Between a fixed condenser under full vacuum and the polished 22 mm glass tube that turns in it at up to 300 rpm, a seal must keep the air out without grease. It sits in an aluminium neck: measured toward the flask from the seat, which lies in a 60.6 mm recess, the bore is 48 mm and a drip gutter begins at 16.5 mm, while from the other side a nut presses a 60 mm glass flange with a 32 mm opening against the seal. The tube is pushed in from the flask's side with its end tapered to 20.8 mm, a garter spring of 2 mm coil is available to close the seal, water, ethanol and acetone reach it at 5 to 99 °C, and the yearly need is 3,000.

One piece has to seal twice: at rest against the glass flange, and rubbing on the tube at π × 22 mm × 300 / 60 = 0.35 m/s. PTFE runs dry at that speed and resists all three liquids. It is turned, which suits a thin lip at this volume.

- **Flange.** A disc 60 mm wide and 1.5 mm thick is squeezed between glass and neck.
- **Lip.** Where it rubs it is 0.6 mm thick with a 21.5 mm bore, so the tube stretches it 0.25 mm a side. Warming from 20 to 99 °C takes back about 11 mm × 79 K × 0.000125 = 0.11 mm, and it still grips.
- **Direction.** The lip points away from the condenser. Vacuum lies inside it and air outside, so air pressure pushes it onto the tube.
- **Spring groove.** A 2.15 mm groove round the lip holds the garter spring, which follows wear.
- **Mouth.** The free end flares to 22.6 mm and guides the tube in.

CAD program (FreeCAD, mm):

```python
"""Lip seal. Its flange seals the condenser. The thin lip is stretched over the turning tube, and air pressure and a garter spring keep it shut as it warms and wears.
z runs along the tube's axis toward the flask; the neck's seat lies at z = -69.5, not at 0."""

import FreeCAD as App
import Part
from FreeCAD import Vector

SEAL_SEAT = -69.5
SEAL_T = 1.5
FLANGE_R = 30
LIP_L = 7
LIP_WALL = 0.6
LIP_GRIP = 0.25
TUBE_D = 22

SEAL_FACE = SEAL_SEAT - SEAL_T
LIP_END, LIP_R, LIP_ROOT = SEAL_SEAT + LIP_L, TUBE_D / 2 - LIP_GRIP, TUBE_D / 2 + 0.3
SEAL_GROOVE = (LIP_END - 3.35, LIP_END - 1.2)
SEAL_OUTSIDE = [(LIP_ROOT + LIP_WALL, LIP_END), (LIP_ROOT + LIP_WALL, SEAL_GROOVE[1]), (LIP_R + LIP_WALL, SEAL_GROOVE[1]), (LIP_R + LIP_WALL, SEAL_GROOVE[0]),
                (LIP_ROOT + LIP_WALL, SEAL_GROOVE[0]), (LIP_ROOT + LIP_WALL, SEAL_SEAT), (FLANGE_R, SEAL_SEAT), (FLANGE_R, SEAL_FACE)]
SEAL_INSIDE = [(LIP_ROOT, LIP_END), (LIP_R, SEAL_GROOVE[1]), (LIP_R, SEAL_GROOVE[0]), (LIP_ROOT, SEAL_SEAT + 2), (LIP_ROOT, SEAL_FACE)]
profile = SEAL_OUTSIDE + SEAL_INSIDE[::-1]

face = Part.Face(Part.makePolygon([Vector(x, 0, z) for x, z in profile + profile[:1]]))

result = face.revolve(Vector(0, 0, 0), Vector(0, 0, 1), 360)
Part.show(result)
```
